At each end of a fuse base, a contact must take 400 A from a fuse blade to an M12 cable lug. Take the contact's inner end on its insulating block as datum, x towards the cable: the blade, 6 ±0.2 mm thick and 25 or 32 mm high, enters from above along x; the lug bolt is at x = 64.5 and takes 32 Nm and 100 N vertically; the block has sockets 7 x 6.6 mm, 1.5 deep, at x = 10 and 26, where M5 screws come up to 2.5 mm above its top, which ends at x = 32. A separate 4 mm wire spring crosses at x = 12, 5 mm up, and presses inward at x = 8, 40 mm up, with 165 N a side when empty and 195 N on a blade; it must not wander. There is 75 mm of height, and 60,000 are needed a year.

The contact should have no internal joint, so it is one half-hard copper strip, 33 x 2.5 mm, stamped in a progressive die, twisted in stages and silver plated.

The upright stands across the blade. A 5 mm slit divides it, and each half turns a quarter into a jaw 15 mm wide. About 65 mm² remains at the twist, or 6.2 A/mm².

The jaws are pressed parallel at 6.0 mm and the spring closes them to 4.9 at the flare. On a 6.0 mm blade the copper is unstrained, so its relaxation costs no grip. Two nibs butt when the contact is empty. The tips flare by 18° as a lead-in, and shoulders stop the blade 32 mm below them.

Seats 0.8 mm deep hold the spring's tips, and a lug at x = 15 holds its bottom run. Square collars, 1.2 mm deep, lengthen the M5 threads and key into the sockets. The cable load bends the outer screw section to 132 MPa, below the copper's 180 yield.

CAD program (CadQuery, mm):

```python
"""Clip."""

from math import cos, hypot, radians, sin, sqrt, tan
import cadquery as cq

TERMINAL_PITCH = 267
CLIP_GAP = 138  # between the clips, for the NH2XL / NH3L link of IEC 60269-6
THREAD_D = 5
CLIP_SCREW_X = (10, 26)
CLIP_T, CLIP_W, CLIP_L, CLIP_R = 2.5, 33, 78.5, 2
TONGUE_R = 4
TERMINAL_D = 13.5  # ISO 273 clearance for the M12 bolt of a lug or bar
COLLAR_W, COLLAR_H = 6.5, 1.2  # drawn down from the tongue, squared as keys and tapped
BLADE_T = 6  # NH knife blade of IEC 60269-2, +-0.2; 25 high in size 2, 32 in size 3
JAW_GAP, JAW_W = 4.9, 15  # at the flare, as the spring closes it; without the spring the jaws stand parallel, BLADE_T apart
SLIT_W, SLIT_Z, SLIT_R = 5, 3.5, 2
NIB_Z, NIB_GAP = 15.5, 0.05  # a hairline: the nibs butt, and bear the spring while no link is in
TWIST_Z, TWIST_H, TWIST_WAIST = 14, 15, 1
TWIST_STEPS, NIB_STEPS = 24, 8  # the nibs end a third of the way up the twist
FLARE_Z, FLARE_L, FLARE_ANGLE, FLARE_R, TIP_R = 52, 9.8, 18, 3, 5
STOP_L, STOP_W, STOP_H = 6, 1.25, 4  # a shoulder swaged inside each jaw's root, on which the blade lands
SEAT_H, SEAT_R, SEAT_DEPTH = 2, 1.9, 0.8  # half round, coined for the spring's tip
LUG_X, LUG_L, LUG_W, LUG_H = 15, 4.5, 3, 3
WIRE_D = 4
SPRING_H = 37
TIP_LEAN = 45
SPRING_X, SPRING_Z, SPRING_TILT = 12, 5, 6.5
JAW_Z = TWIST_Z + TWIST_H
JAW_LEAN = (BLADE_T - JAW_GAP) / 2 / (FLARE_Z - NIB_Z)  # the jaws lean in from the nibs, and lie flat on a blade
ROOT_GAP = JAW_GAP + 2 * JAW_LEAN * (FLARE_Z - JAW_Z)
TERMINAL_X = (TERMINAL_PITCH - CLIP_GAP) / 2
SPRING_PLACE = cq.Location((SPRING_X, 0, SPRING_Z), (0, 1, 0), -SPRING_TILT)
TIP_REACH = WIRE_D / 2 * sin(radians(TIP_LEAN))  # the tip's leading corner lies so far inward of its centre, and below it
SEAT_PLACE = SPRING_PLACE * cq.Location((0, 0, SPRING_H - TIP_REACH))
SEAT_X, _, SEAT_Z = SEAT_PLACE.toTuple()[0]
SEAT_Y = JAW_GAP / 2 + JAW_LEAN * (FLARE_Z - SEAT_Z) + CLIP_T


def twist_section(step, nib):
    """Corners of the strip's level section: from the slit out along the tongue's side, round the rim and back."""
    k, half = step / TWIST_STEPS, CLIP_T / 2
    turned, rate = k * k * (3 - 2 * k), radians(90) * 6 * k * (1 - k) / TWIST_H
    width = (CLIP_W - SLIT_W) / 2 * (1 - turned**3) + JAW_W * turned**3
    reach = width - half - TWIST_WAIST * 4 * turned * (1 - turned)
    rim = half * hypot(1, reach * rate)  # the strip slopes, so a level cut is wider than it is thick
    reach = sqrt(reach**2 + half**2 - rim**2)
    axis_y, z = (SLIT_W + (ROOT_GAP - SLIT_W) * turned) / 2 + half, TWIST_Z + k * TWIST_H
    c, s = cos(radians(90 * turned)), sin(radians(90 * turned))
    corners = [
        cq.Vector(half + x * c + y * s, axis_y - x * s + y * c, z)
        for x, y in ((half, -half), (rim, reach), (-rim, reach), (-half, -half))
    ]
    return [cq.Vector(CLIP_T, NIB_GAP / 2, z), *corners, cq.Vector(0, NIB_GAP / 2, z)] if nib else corners


def twist_sections():
    return [[twist_section(step, True) for step in range(NIB_STEPS + 1)],
            [twist_section(step, False) for step in range(NIB_STEPS, TWIST_STEPS + 1)]]


def jaw_section():
    """One jaw seen along the blade: it leans in from the root to the gap, then flares out as a lead-in."""
    angle = radians(FLARE_ANGLE)
    knee = (JAW_GAP / 2, FLARE_Z)
    tip = (knee[0] + FLARE_L * sin(angle), knee[1] + FLARE_L * cos(angle))
    back_tip = (tip[0] + CLIP_T * cos(angle), tip[1] - CLIP_T * sin(angle))
    back = (knee[0] + CLIP_T, knee[1] - CLIP_T * tan(angle / 2))
    root = (ROOT_GAP / 2, JAW_Z)
    return (
        cq.Sketch()
        .polygon([root, (ROOT_GAP / 2 + CLIP_T, JAW_Z), back, back_tip, tip, knee, root])
        .vertices(cq.selectors.NearestToPointSelector((*knee, 0)))
        .fillet(FLARE_R + CLIP_T)
        .reset()
        .vertices(cq.selectors.NearestToPointSelector((*back, 0)))
        .fillet(FLARE_R)
        .reset()
    )


def blade_stop():
    """Flat on top; it runs out downward into the twist."""
    back = (ROOT_GAP + CLIP_T) / 2
    return (
        cq.Workplane("YZ")
        .polyline([
            (ROOT_GAP / 2 - STOP_W, JAW_Z),
            (ROOT_GAP / 2 - STOP_W, JAW_Z - STOP_W),
            (back, JAW_Z - STOP_H),
            (back, JAW_Z),
        ])
        .close()
        .extrude(STOP_L)
    )


side = (
    cq.Workplane("XZ")
    .rect(JAW_W, FLARE_Z + FLARE_L * cos(radians(FLARE_ANGLE)), centered=False)
    .extrude(-CLIP_W)
    .edges("|Y and >Z")
    .fillet(TIP_R)
)
seat = (
    cq.Workplane("XZ", origin=(SEAT_X, SEAT_Y - SEAT_DEPTH, SEAT_Z))
    .transformed(rotate=(0, 0, SPRING_TILT))
    .placeSketch(cq.Sketch().rect(WIRE_D, SEAT_H).vertices("<Y").fillet(SEAT_R).reset())
    .extrude(-CLIP_T)
)
jaw = cq.Workplane("YZ").placeSketch(jaw_section()).extrude(JAW_W).intersect(side).cut(seat)
for sections in twist_sections():
    twist = cq.Solid.makeLoft([cq.Wire.makePolygon(corners, close=True) for corners in sections])
    jaw = jaw.union(cq.Workplane(obj=twist))
jaw = jaw.union(blade_stop())

clip = (
    cq.Workplane("XZ")
    .moveTo(CLIP_L, 0)
    .lineTo(CLIP_R + CLIP_T, 0)
    .tangentArcPoint((0, CLIP_R + CLIP_T), relative=False)
    .lineTo(0, TWIST_Z)
    .lineTo(CLIP_T, TWIST_Z)
    .lineTo(CLIP_T, CLIP_T + CLIP_R)
    .tangentArcPoint((CLIP_T + CLIP_R, CLIP_T), relative=False)
    .lineTo(CLIP_L, CLIP_T)
    .close()
    .extrude(CLIP_W / 2, both=True)
    .edges("|Z")
    .edges(">X")
    .fillet(TONGUE_R)
)
clip = clip.union(jaw).union(jaw.mirror("XZ"))

slit = (
    cq.Workplane("YZ", origin=(0, 0, (SLIT_Z + NIB_Z) / 2))
    .rect(SLIT_W, NIB_Z - SLIT_Z)
    .extrude(CLIP_T + CLIP_R, both=True)
    .edges("|X")
    .fillet(SLIT_R)
)
terminal_hole = cq.Workplane("XY").center(TERMINAL_X, 0).circle(TERMINAL_D / 2).extrude(CLIP_L, both=True)
clip = clip.cut(slit).cut(terminal_hole)

screws = [(x, 0) for x in CLIP_SCREW_X]
collars = (
    cq.Workplane("XY", origin=(0, 0, -COLLAR_H))
    .pushPoints(screws)
    .box(COLLAR_W, COLLAR_W, COLLAR_H, centered=(True, True, False))
)
screw_holes = cq.Workplane("XY").pushPoints(screws).circle(THREAD_D / 2).extrude(CLIP_L, both=True)
clip = clip.union(collars).cut(screw_holes)

# the lug is pushed up out of the tongue, behind the spring
lug = (
    cq.Workplane("XZ")
    .polyline([(LUG_X, CLIP_T), (LUG_X + LUG_L, CLIP_T), (LUG_X, CLIP_T + LUG_H)])
    .close()
    .extrude(LUG_W / 2, both=True)
)
lug_recess = cq.Workplane("XY", origin=(LUG_X, 0, 0)).box(LUG_L, LUG_W, LUG_H / 2, centered=(False, True, False))
clip = clip.union(lug).cut(lug_recess)

result = clip
```
